This base plate carries a robot's lift column and a cabinet between two pallets with inner edges at x = ±320 mm; beyond y = 455 only |x| < 114 is free, between two outriggers whose corners there are rounded by 8 mm. From the column's axis, screws enter at: column foot, eight M8 on a ±97 square (corners and mid-sides); cabinet, M8 at x = -45 and 60, y = 170 and 690 (these also earth the base); pallet guides beneath, M6 at x = ±260, y = -370, -140, 80 and 310; air unit, M6 at x = -155, y = -500 and -440; hose clip, M5 at x = -62 and 38, y = -207. A 136 x 168 cover under the column drops out downward, 60 mm cable bundles pass at x = 0, y = -155, 330 and 500, and beams 60 wide at x = ±100 and a cross beam at y = 600 to 720 lie below. The column brings 700 N and 300 N m of tilt; 100 a year, indoors.

The column, the cabinet and smaller units bolt to this plate, so it has to be flat, weldable to the beams and thick enough to thread. I cut it by laser from 12 mm S235. The M8 screws reach 10 mm into it, which gives them 1.25 diameters of grip. The tilt pulls 300 N m / (0.194 m x 3) = 515 N on each of three screws, which is little for it. Threads through the plate also avoid loose nuts above the beams.

The body is 580 mm wide, 30 mm clear of each pallet. At y = 440 it narrows to a 220 mm tongue that runs on over the cross beam to y = 745. Chamfers of 20 mm ease the inner corners there, and clear the outriggers' rounded corners by 2.6 mm.

The cover's opening is 139 x 171 mm, so it has 1.5 mm all round. Three 70 mm square wells let the cable bundles through. There are also two cable bays of 96 x 270 mm beside the middle. The plate is powder-coated after welding, with its cut edges broken first. All threads are plugged for it, and the seats about the cabinet's four screws are masked and stay bare, because the base is earthed through them.

CAD program (CadQuery, mm):

```python
"""Deck."""

import cadquery as cq

DECK = 12
BASE_WIDTH = 580
DECK_Y = (-535, 440)
TONGUE_WIDTH = 220
TONGUE_END = 745
BEAM = 60
RAIL_X = (BASE_WIDTH - BEAM) / 2
GUIDE_BOLTS_Y = (-340, -110, 110, 340)
AIR_UNIT_AT = (-155, -470)
AIR_UNIT_PITCH = 60
DECK_HOLDER_AT = (22, -215)
COLUMN_BOLT_X = 97
TOP_PLATE = 16
FLOOR_PLATE = (136, 168)
HOLDER_SCREWS_X = (-84, 16)
CABINET_BOLTS = [(x, y) for x in (-45, 60) for y in (170, 690)]
PALLET_Y = -30


def grid(dx, dy, at=(0, 0)):
    return [(at[0] + x * dx / 2, at[1] + y * dy / 2) for x in (-1, 1) for y in (-1, 1)]


COLUMN_BOLTS = grid(2 * COLUMN_BOLT_X, 2 * COLUMN_BOLT_X) + [(COLUMN_BOLT_X, 0), (-COLUMN_BOLT_X, 0), (0, COLUMN_BOLT_X), (0, -COLUMN_BOLT_X)]
GUIDE_BOLTS = [(side * RAIL_X, PALLET_Y + y) for side in (-1, 1) for y in GUIDE_BOLTS_Y]
AIR_UNIT_BOLTS = [(AIR_UNIT_AT[0], AIR_UNIT_AT[1] + y) for y in (-AIR_UNIT_PITCH / 2, AIR_UNIT_PITCH / 2)]
DECK_HOLDER_SCREWS = [(DECK_HOLDER_AT[0] + x, DECK_HOLDER_AT[1] + TOP_PLATE / 2) for x in HOLDER_SCREWS_X]
CABLE_WELLS = [(0, -155), (0, 330), (0, 500)]


def openings(places, width, length, radius):
    """Round-cornered blocks to cut through the deck."""
    return cq.Workplane("XY").pushPoints(places).rect(width, length).extrude(DECK).edges("|Z").fillet(radius)


def make_deck():
    half, tongue = BASE_WIDTH / 2, TONGUE_WIDTH / 2
    deck = (
        cq.Workplane("XY")
        .polyline([
            (half, DECK_Y[0]), (half, DECK_Y[1]), (tongue, DECK_Y[1]), (tongue, TONGUE_END),
            (-tongue, TONGUE_END), (-tongue, DECK_Y[1]), (-half, DECK_Y[1]), (-half, DECK_Y[0]),
        ])
        .close()
        .extrude(DECK)
    )
    # outer corners, then the corners where the tongue meets the deck
    deck = deck.edges("|Z and (<X or >X or >Y)").chamfer(6)
    deck = deck.edges(cq.selectors.BoxSelector((-tongue - 1, DECK_Y[1] - 1, 1), (tongue + 1, DECK_Y[1] + 1, DECK - 1))).chamfer(20)

    deck = (
        deck.cut(openings([(-168, 265), (168, 265)], 96, 270, 20))  # cable bays
        .cut(openings([(0, 0)], FLOOR_PLATE[0] + 3, FLOOR_PLATE[1] + 3, 9))
        .cut(openings(CABLE_WELLS, 70, 70, 15))
    )

    # tapped holes, M8, M6 and M5
    for places, size in (
        (COLUMN_BOLTS + CABINET_BOLTS, 8),
        (GUIDE_BOLTS + AIR_UNIT_BOLTS, 6),
        (DECK_HOLDER_SCREWS, 5),
    ):
        deck = deck.cut(cq.Workplane("XY").pushPoints(places).circle(size / 2).extrude(DECK))
    return deck


result = make_deck()
```
